The end of a robot's upper arm is a carbon fibre tube, 50 outside and 46 inside, bonded into a metal head. Three M4 screws back up the bond. They pass radially through head and tube wall and need something to bite on inside.

Requirements, measured from the tube's end:
- Screws 16 mm in, at 0, 90 and 180° round the tube; their tips reach a radius of 17 mm.
- The head covers the last 28 mm of the tube.
- The thin carbon wall must not be crushed when the screws are tightened.
- If the bond fails, the screws alone carry a twist of 48 N m.
- It moves with the arm, so mass counts.
- 300 a year.

A ring inside the tube answers both needs: it takes the threads, and it backs the carbon where the screws press. It is 45.8 across, which leaves 0.1 all round for adhesive, and 26 long, so it stays within the part of the tube that the head covers.

The bore is 35. That leaves a wall of 5.4, or 1.35 diameters of thread for an M4. If the bond failed, each screw would carry 48,000/(3 × 23) = 700 N at the tube's inner wall, or 700/(4 × 5.4) = 32 MPa on the ring. Aluminium 6061 bears that, at a third of steel's weight.

It is turned from tube, so little metal goes to chips. The three radial threads are tapped in a jig, 16 from the end, to meet the holes in head and tube.

The part in OpenSCAD (millimetres):

```openscad
// Elbow insert.

$fn = 96;

LEAD = 0.5;
GLUE = 0.2;
TUBE_BORE = 46;
TUBE_SEAT = 28;
SLEEVE_SCREW = 12;
ELBOW_SCREW_ANGLES = [0, 90, 180];
INSERT_BORE = 35;
INSERT_L = 26;

module ring(bore, outside, length, lead = 0.3) {
    r1 = bore / 2;
    r2 = outside / 2;
    rotate_extrude()
        polygon([
            [r1 + lead, 0], [r2 - lead, 0],
            [r2, lead], [r2, length - lead],
            [r2 - lead, length], [r1 + lead, length],
            [r1, length - lead], [r1, lead]
        ]);
}

module hole(d, depth) {
    translate([0, 0, -depth])
        cylinder(d = d, h = depth);
}

// Places on a circle of diameter d, whose z points outwards.
module radial(angles, d, z) {
    for (angle = angles)
        rotate([0, 0, angle])
            translate([d / 2, 0, z])
                rotate([0, 90, 0])
                    children();
}

difference() {
    ring(INSERT_BORE, TUBE_BORE - GLUE, INSERT_L, LEAD);
    radial(ELBOW_SCREW_ANGLES, TUBE_BORE, TUBE_SEAT - SLEEVE_SCREW)
        hole(4, 8);
}
```
